- Sleeve that carries a lens's optical head 15 mm forward without turning.
- Datum: the head's shoulder at far focus, on a 2 mm shim; distances run backward.
- Brass nut, 1.2 to 12.2 mm: left-hand, 8 starts, 16 mm lead, crests 34 mm, roots 36.05 mm, 15° flanks.
- Fixed key, 6 mm wide, 12.35 to 13.85 mm, reaching in to 15.5 mm radius, opposite the index.
- Fixed wall at 31.3 mm.
- Head: 31.15 mm spigot, 9 mm long; shim of 1.1 to 2.9 mm under its shoulder. Under the index a 3 mm screw head, 1.1 mm high, sits at 5.5 mm.
- Behind the spigot: a 29.8 mm collar to 11.5 mm, then a 28 mm tube. A 29.8 mm clamp ring on the tube pulls the head back, bearing 24 mm behind.
- Weight 3 N; 0.3 N m from the aperture rings. Greased; light passes inside.
- 5,000 yearly.

Aluminium 6061-T6 runs against the brass nut without galling. The sleeve is turned, its thread cut and then lapped with its own nut, and it is anodised black for the light inside. Crests of 36 mm run in the 36.05 mm roots and centre the head.

The length comes from the key. At near focus the sleeve has moved 15 mm forward and must still hold a key whose rear face is at 13.85 mm. A rear end at 30 mm leaves 1.15 mm to spare, and 1.3 mm to the fixed wall at far focus. The keyway, 6.05 mm wide and 18.5 mm long, is open at the rear and goes right through the wall.

Inside, a 31.2 mm bore takes the spigot and leaves 1.25 mm under the thread roots. A 28.4 mm waist passes the tube and gives the clamp ring its shoulder. The front slot, 3.05 mm wide, is long enough for the screw head with any shim.

The model, in CadQuery:

```python
"""Male helicoid. It is lapped with its female by hand and kept with it.

Its origin is on the axis in its rear face, 30 mm behind the brief's datum; +Z runs forward and +X points to the index.
Names in _Z are heights in the lens, where the rear face is at MALE_Z; only SEAT_Z and WAIST_Z count from the rear face.
"""

from math import radians, tan
import cadquery as cq

PLAY = 0.05  # added to the widths of the keyway and the front slot
EDGE = 0.3
HEAD = 3
KEY_W = 6
HELICOID, LEAD, STARTS, FLANK = 36, 16, 8, 15  # left-hand Tr 36 x 16 P2
MALE_ROOT = 33.7
ROOT_W = 0.7
MALE_START_Z = 33
START_ANGLE = 10
MALE_Z, KEYWAY_L = 34.5, 18.5
SHIM_Z = 62.5
SHIM_RANGE = 0.9
HEAD_KEY_Z = 59
HEAD_SLOT_Z = HEAD_KEY_Z - SHIM_RANGE - EDGE  # centre of the slot's round end
CLAMP_SEAT_Z = 40.5
MALE_BORE, MALE_WAIST, MALE_WAIST_Z = 30.2, 28.4, 51
HEAD_PILOT = 31.2

LENGTH = SHIM_Z - MALE_Z
SEAT_Z, WAIST_Z = CLAMP_SEAT_Z - MALE_Z, MALE_WAIST_Z - MALE_Z
SEAT_EDGE = 0.2  # smaller, on the narrow clamp seat


def thread_turn(root, crest):
    """One turn of the helicoid's trapezoidal groove, from its root diameter out past the crest."""
    mouth = crest + 0.4
    wide = (ROOT_W + (mouth - root) * tan(radians(FLANK))) / 2
    helix = cq.Wire.makeHelix(LEAD, LEAD, HELICOID / 2, lefthand=True)
    return (
        cq.Workplane("XZ")
        .polyline([(root / 2, -ROOT_W / 2), (root / 2, ROOT_W / 2), (mouth / 2, wide), (mouth / 2, -wide)])
        .close()
        .sweep(helix, isFrenet=True)
    )


# The turned ring, with its square edges broken
screw = (
    cq.Workplane("XZ")
    .polyline([
        (MALE_BORE / 2 + EDGE, 0),
        ((MALE_ROOT - EDGE) / 2, 0),
        (HELICOID / 2, 1),
        (HELICOID / 2, LENGTH - EDGE),
        (HELICOID / 2 - EDGE, LENGTH),
        (HEAD_PILOT / 2 + EDGE, LENGTH),
        (HEAD_PILOT / 2, LENGTH - EDGE),
        (HEAD_PILOT / 2, WAIST_Z),
        (MALE_WAIST / 2 + EDGE, WAIST_Z),
        (MALE_WAIST / 2, WAIST_Z - EDGE),
        (MALE_WAIST / 2, SEAT_Z + SEAT_EDGE),
        (MALE_WAIST / 2 + SEAT_EDGE, SEAT_Z),
        (MALE_BORE / 2, SEAT_Z),
        (MALE_BORE / 2, EDGE),
    ])
    .close()
    .revolve(360, (0, 0, 0), (0, 1, 0))
)

turn = thread_turn(MALE_ROOT, HELICOID).val()
for z in (MALE_START_Z, MALE_START_Z + LEAD):
    threads = (
        cq.Workplane("XY", origin=(0, 0, z - MALE_Z))
        .polarArray(0, START_ANGLE, 360, STARTS)
        .eachpoint(lambda loc: turn.moved(loc))
    )
    screw = screw.cut(threads)

keyway = (
    cq.Workplane("XY", origin=(-HELICOID / 2, 0, 0))
    .box(10, KEY_W + PLAY, KEYWAY_L, centered=(True, True, False))
)
screw = screw.cut(keyway)

# slot for the head key screw
head_slot = (
    cq.Workplane("YZ")
    .center(0, LENGTH)
    .slot2D(2 * (SHIM_Z - HEAD_SLOT_Z) + HEAD + PLAY, HEAD + PLAY, 90)
    .extrude(HELICOID)
)
result = screw.cut(head_slot)
```
